The panning neck of a firefighting robot's water monitor needs a front half to its housing, against spray and knocks. Positions are in mm from the ground under the pan axis: x forward, y left, z up.

- Below, it turns round a fixed 92 mm neck that ends at z 456. The neck rises from a fixed 102 mm collar, whose top is at z 440.
- A 60.3 mm water pipe climbs on the right, out to y −145, and leaves leftward at x 65, z 632.
- A gear case, 59 × 35, passes up at x −30 to 29, y 35 to 70, above z 579. 3 mm of foam is glued round it there, to fill a 2 mm gap.
- Between them the nozzle swings down to z 559.
- Inside, the pan head reaches forward to x 30 and up to z 535, from y −32 to 35. Behind it lie the pan motor and its worm drive, whose 40 mm gear hangs down to z 443, behind x −31.
- A 3 mm cable leaves the top of the arm at (65, −117, 682). Its grommet needs a 6 mm hole, half in each half of the housing.
- Fixing points face forward at x 46: (y −109, z 512.5) and (y 49, z 485).
- The rear half offers a thread at (73, −130, 647), facing forward and 28.5° down.

Fifty a year.

The pipe bends out to the right and back again, so a one-piece housing couldn't be slid over it. The housing is split instead, and this half comes on from the front, bedded on sealant.

The shape is an arm round the pipe, a beam across the pan axis and half a tower round the gear case, with an open window for the nozzle. Sheet can't follow it, and 50 a year don't carry a die-casting tool. Investment casting in A356 gives 3 mm walls, 1.8 mm under the small bulge below, and paint protects them.

Two M5 screws go straight back into the fixing points. Nothing solid stands behind the top of the arm, so a third, 55 mm long, runs past the pipe's bend into the rear half and clamps the two together. Its seat is cast square to its slant. All three holes are 6 mm, which leaves 1 mm for casting tolerance. Half of the pipe's hole, 65.3 mm across, lies in this cover's edge, and sealant closes the gap. A shallow line follows two edges of the front face.

The small bulge below, at y 48 to 63, passes only 0.5 mm over a collar that ends at z 440, and the play in the screw holes lets the cover drop just that far, so it can rub as the neck pans. The bulge can't be shortened, though the gear lies behind this half: the rear half slides forward over the gear, which enters the bulge at the seam. The collar's designer is asked to turn it down to z 438 instead, which leaves 2.5 mm, and 2 mm when the cover has dropped. At the front, the hole for the neck breaks through the rounded lower edge, and for some 22 mm the bare edge would end above the neck's top, where spray can drive in. A lip 100 mm across therefore runs round the 94 mm hole there, down to z 448, which is 8 mm below the neck's top.

CAD program (CadQuery, mm):

```python
"""Front cover."""

import cadquery as cq
from math import acos, asin, atan2, cos, degrees, dist, pi, radians, sin, sqrt, tan

NECK_OD = 92
HOUSING_TOP = 456
PIPE_OD = 60.3
PIPE_BEND = 50.8
PIPE_X = -5
PIPE_Z = 503
PIPE_Y = -64
TILT_X, TILT_Z = 65, 632
LEAN = degrees(atan2(TILT_X - PIPE_X, TILT_Z - PIPE_Z))
WORM_MODULE = 1.5
WORM_D = 18
WHEEL_TEETH = 56
WORM_ANGLE = degrees(asin(WORM_MODULE / WORM_D))
WORM_LEAD = pi * WORM_MODULE / cos(radians(WORM_ANGLE))
WORM_CENTRES = (WORM_D + WHEEL_TEETH * WORM_LEAD / pi) / 2
WORM_END = 58
WORM_BOX = 30
PAN_WORM_Z = 463
SPUR_MODULE = 1
SPUR_TEETH = 38
MOUNT_REACH = 20
POST_X = TILT_X - WORM_CENTRES - MOUNT_REACH
POST_W = 24
CASE_Y = (35, 70)
COVER_WALL, COVER_FRONT, COVER_REAR, COVER_BOTTOM = 3, 49, -42, 447
ARM_Y, ARM_EDGE, ARM_KNEE, ARM_KINK, CROWN_R, CROWN_END = (-154, -78), 34, 76, (550, 532), 50, -68
WINDOW_Z, SCOOP_Z, SCOOP_ANGLE = 540, 514, 41
TOWER_X, TOWER_Y, TOWER_TOP, TOWER_EDGE = -52, (28, 75), 582, 12
TOWER_RIB = [(543, 66), (578, 84)]  # its foot and its lip: height, and how far forward
TOWER_GAP = 2
TOWER_LIP = 1.5
POD_X, POD_Y, POD_BOTTOM, POD_EDGE = -88, -58, 444, 16  # the pan motor's bulge
NECK_LIP_D, NECK_LIP_Z = 100, (448, 460)  # laps the fixed neck where its hole breaks through the rounded front edge
ARM_SCREW_Y, BEAM_SCREW, COVER_BOSS, COVER_HOLE = -109, (49, 485), 15, 6  # on the front face
PANEL_LINE, PANEL_GROOVE = [(-121, 612), (-121, 471), (62, 471)], (1, 0.6)  # the line round the flat of the front face (y, z), its width and depth
CROWN_SCREW = (-130, 164)  # y, and the distance up the waterway
LOOP_GROMMET, LOOP_Y = (3, 6), -117  # bore and hole; it lies in the seam


def polar(r, angle, centre=(0, 0)):
    return (centre[0] + r * cos(radians(angle)), centre[1] + r * sin(radians(angle)))


def rounded(before, corner, after, r):
    """The start, middle and end of the arc that rounds a corner."""
    before, p, after = (cq.Vector(c[0], c[1]) for c in (before, corner, after))
    a, b = (before - p).normalized(), (after - p).normalized()
    half = acos(max(-1, min(1, a.dot(b)))) / 2
    back = r / tan(half)
    crest = p + (a + b).normalized() * (r / sin(half) - r)
    return [(q.x, q.y) for q in (p + a * back, crest, p + b * back)]


def outline(sketch, corners, radius=0):
    """Draws a closed wire through corners (u, v) or (u, v, size), where the size rounds the corner."""
    for k, corner in enumerate(corners):
        size = corner[2] if len(corner) > 2 else radius
        start, crest, end = rounded(corners[k - 1], corner, corners[(k + 1) % len(corners)], size)
        sketch = sketch.lineTo(*start) if k else sketch.moveTo(*start)
        if size:
            sketch = sketch.threePointArc(crest, end)
    return sketch.close()


def side(y):
    """The side view at y: its normal points to -y."""
    return cq.Workplane("XZ", origin=(0, y, 0))


def block(xs, ys, zs):
    return (
        cq.Workplane("XY")
        .box(xs[1] - xs[0], ys[1] - ys[0], zs[1] - zs[0], centered=False)
        .translate((xs[0], ys[0], zs[0]))
    )


def cylinder(place, d, height):
    return cq.Workplane("XY", origin=place).circle(d / 2).extrude(height)


UP_PIPE = cq.Vector(sin(radians(LEAN)), 0, cos(radians(LEAN)))
OFF_PIPE = cq.Vector(cos(radians(LEAN)), 0, -sin(radians(LEAN)))


def on_pipe(y, up, off=0):
    return cq.Vector(PIPE_X, y, PIPE_Z) + UP_PIPE * up + OFF_PIPE * off


BOSS_FOOT = on_pipe(ARM_SCREW_Y, PIPE_BEND - sqrt(PIPE_BEND ** 2 - (ARM_SCREW_Y - PIPE_Y) ** 2), PIPE_OD / 2)
SPUR_TIP_R = SPUR_MODULE * (SPUR_TEETH / 2 + 1)
NECK_X = (POST_X - POST_W, TILT_X - WORM_CENTRES + WORM_BOX / 2)  # where the case passes through the tower's roof
POD_TOP = WINDOW_Z - 0.5


def neck_face(sketch, gap):
    """The tilt case's section in the tower's roof, grown by a gap."""
    (rear, front), (right, left) = ((low - gap, high + gap) for low, high in (NECK_X, CASE_Y))
    return outline(sketch, [(rear, right), (front, right), (front, left), (rear, left)], gap)


def arm_face(sketch, w):
    """The side view of the upper arm, w inside the skin."""
    knee, r, ends = COVER_BOTTOM + ARM_KNEE, CROWN_R - w, []
    for way, x, z in zip((1, -1), (COVER_REAR, COVER_FRONT), ARM_KINK):
        slope = degrees(atan2(TILT_Z - z, TILT_X - x) + way * asin(CROWN_R / dist((x, z), (TILT_X, TILT_Z))))
        ends.append(((x + way * w, z - way * w * tan(radians(90 - slope) / 2)), polar(r, slope + way * 90, (TILT_X, TILT_Z))))
    (rear, rear_top), (front, front_top) = ends
    rear_bend = rounded((rear[0], knee), rear, rear_top, 70 - w)
    front_bend = rounded(front_top, front, (front[0], knee), 20 + w)
    return (
        sketch.moveTo(rear[0], knee)
        .lineTo(*rear_bend[0])
        .threePointArc(rear_bend[1], rear_bend[2])
        .lineTo(*rear_top)
        .threePointArc(polar(r, 45, (TILT_X, TILT_Z)), front_top)
        .lineTo(*front_bend[0])
        .threePointArc(front_bend[1], front_bend[2])
        .lineTo(front[0], knee)
        .close()
    )


def rib_face(sketch, w):
    """The side view of the rib under the nozzle, w inside the skin."""
    (foot, near), (lip, far), root = *TOWER_RIB, COVER_FRONT - 9
    return outline(sketch, [(root, foot + w), (near - w, foot + w, 2), (near - w, foot + 20 + w / 2, 20 + w), (far - 2 * w, lip), (far - 2 * w, TOWER_TOP - w), (root, TOWER_TOP - w)])


def neck_form(w):
    """The neck's outer body, or with w = COVER_WALL the room inside it."""
    knee, knee_y = COVER_BOTTOM + ARM_KNEE, ARM_Y[0] + ARM_KNEE
    rear, front, bottom = COVER_REAR + w, COVER_FRONT - w, COVER_BOTTOM + w

    def beam(y, r):
        return outline(side(y), [(rear, bottom, r - w), (front, bottom, r - w), (front, knee), (rear, knee)])

    window = [(ARM_Y[1] - w, -w, 14 + w), (TOWER_Y[0] + w, -w, 10 + w), (TOWER_Y[0] + w, 200), (ARM_Y[1] - w, 200)]
    scoop = cq.Plane(
        cq.Vector(COVER_FRONT, 0, SCOOP_Z),
        cq.Vector(0, 1, 0),
        cq.Vector(cos(radians(SCOOP_ANGLE)), 0, -sin(radians(SCOOP_ANGLE))),
    )

    arm = arm_face(side(ARM_Y[1] + 20), w).extrude(ARM_Y[1] + 20 - ARM_Y[0] - w)
    arm = arm.faces("<Y").edges().filter(lambda e: e.Center().z > knee + 1).fillet(ARM_EDGE - w)

    sections = [beam(knee_y, ARM_EDGE), beam(-20, 20), beam(TOWER_Y[1] - w, 20)]
    base = (
        cq.Workplane(obj=cq.Solid.makeLoft([s.val() for s in sections], True))
        .union(block((rear, front), (ARM_Y[1] + 20, TOWER_Y[1] - w), (knee, TOWER_TOP - w)))
        .union(block((TOWER_X + w, rear), (TOWER_Y[0] + w, TOWER_Y[1] - w), (knee - 30, TOWER_TOP - w)))
    )
    base = (
        base.faces(">Y")
        .edges()
        .filter(lambda e: e.Center().z < knee - 40 or e.Center().x > front - 1)
        .fillet(TOWER_EDGE - w)
    )

    elbow = beam(knee_y, ARM_EDGE).revolve(90, (0, knee, 0), (-1, knee, 0))
    crown = side(ARM_Y[1] - w).moveTo(TILT_X, TILT_Z).circle(CROWN_R - 1 - w).extrude(ARM_Y[1] - CROWN_END)
    pod = block(
        (POD_X + w, POD_EDGE - w), (POD_Y + w, TOWER_Y[1] - 0.5 - w), (POD_BOTTOM + w, POD_TOP - w)
    ).edges().fillet(POD_EDGE - w)
    gear_d = 2 * SPUR_TIP_R + 5 - 1.2 * w
    gear_room = (
        side(WORM_END + 5 - w)
        .center(-WORM_CENTRES / 2, PAN_WORM_Z)
        .slot2D(WORM_CENTRES + gear_d, gear_d)
        .extrude(15 - 2 * w)
    )  # room for the worm's gear
    rib = rib_face(side(TOWER_Y[0] + 20 - w), w).extrude(20 - 2 * w)
    roof = TOWER_TOP - COVER_WALL - 1
    collar = neck_face(cq.Workplane("XY", origin=(0, 0, roof)), TOWER_GAP + COVER_WALL - w).extrude(TOWER_TOP + TOWER_LIP + w - roof)

    return (
        arm.union(base)
        .union(elbow)
        .cut(outline(cq.Workplane("YZ", origin=(-100, 0, WINDOW_Z)), window).extrude(300))
        .cut(outline(cq.Workplane(scoop).workplane(offset=-60), window).extrude(160))
        .union(crown)
        .union(cylinder((0, 0, HOUSING_TOP + 1 - w), NECK_OD + 5 - 2 * w, 22))
        .union(pod)
        .union(gear_room)
        .union(rib)
        .union(collar)
    )


def behind_seam():
    """All that lies behind the seam of the two covers, which follows their widest section; they are bedded on sealant."""
    low, high, arm_middle = 400, 760, sum(ARM_Y) / 2

    def behind(y, bend):
        return side(y).polyline([(-200, low), (0, low), (0, ARM_KINK[0]), (TILT_X, bend), (TILT_X, high), (-200, high)]).close()

    return (
        behind(arm_middle, TILT_Z).extrude(200 + arm_middle)
        .union(behind(CROWN_END + 8, TILT_Z - CROWN_R - 7).extrude(CROWN_END + 8 - arm_middle))
        .union(block((-200, 0), (CROWN_END + 8, 200), (low, high)))
    )


CROWN_SEAT, CROWN_GRIP = 47, 8
CROWN_HEAD = cq.Plane(on_pipe(*CROWN_SCREW, CROWN_SEAT), cq.Vector(0, 1, 0), OFF_PIPE)
FRONT_SCREWS = [(BOSS_FOOT.y, BOSS_FOOT.z), BEAM_SCREW]


def neck_shell(body):
    return (
        body.union(cylinder((0, 0, NECK_LIP_Z[0]), NECK_LIP_D, NECK_LIP_Z[1] - NECK_LIP_Z[0]))  # the room and the neck's hole are then cut out of it
        .cut(neck_form(COVER_WALL))
        .cut(cylinder((0, 0, HOUSING_TOP + 1), NECK_OD + 2, -30))
        .cut(side(CROWN_END).moveTo(TILT_X, TILT_Z).circle((PIPE_OD + 5) / 2).extrude(COVER_WALL))  # closed round the elbow with sealant
        .cut(cylinder((TILT_X, LOOP_Y, TILT_Z + CROWN_R + 1), LOOP_GROMMET[1], -8))
        .cut(cylinder((0, WORM_END - 2.5, COVER_BOTTOM), 4, -10))  # drains the lowest place
    )


def slanted_boss(sketch, depth):
    """A boss along x, from a sketch drawn across x, that ends square to the slanting crown screw."""
    return sketch.extrude(2 * TILT_X).intersect(cq.Workplane(CROWN_HEAD).rect(200, 200).extrude(-depth))


def front_casting():
    width, depth = PANEL_GROOVE
    (left, top), (_, low), (right, _) = PANEL_LINE
    body, middle = neck_form(0), neck_form(COVER_WALL / 2)
    line = outline(
        cq.Workplane("YZ", origin=(25, 0, 0)),
        [(left, top), (left, low, 48 + width), (right, low), (right, low + width), (left + width, low + width, 48), (left + width, top)],
    ).extrude(TILT_X + CROWN_R).cut(body.translate((-depth, 0, 0)))
    y, z = CROWN_HEAD.origin.y, CROWN_HEAD.origin.z
    stud = cq.Workplane("YZ").center(y, z).circle(COVER_BOSS / 2)
    pad = cq.Workplane("YZ").center(y, z + 2.5).slot2D(5 + COVER_BOSS, COVER_BOSS, 90)
    return (
        neck_shell(body)
        .cut(behind_seam())
        .cut(line)
        .union(cq.Workplane("YZ", origin=(COVER_FRONT + 3, 0, 0)).pushPoints(FRONT_SCREWS).circle(COVER_BOSS / 2).extrude(-5))
        .union(slanted_boss(stud, CROWN_SEAT).cut(middle))
        .union(slanted_boss(pad, CROWN_GRIP).intersect(middle))  # inside
    )


cover = (
    front_casting()
    .cut(cq.Workplane("YZ", origin=(COVER_FRONT + 3, 0, 0)).pushPoints(FRONT_SCREWS).circle(COVER_HOLE / 2).extrude(-8))
    .cut(cq.Workplane(CROWN_HEAD).circle(COVER_HOLE / 2).extrude(-12))
)

result = cover
```
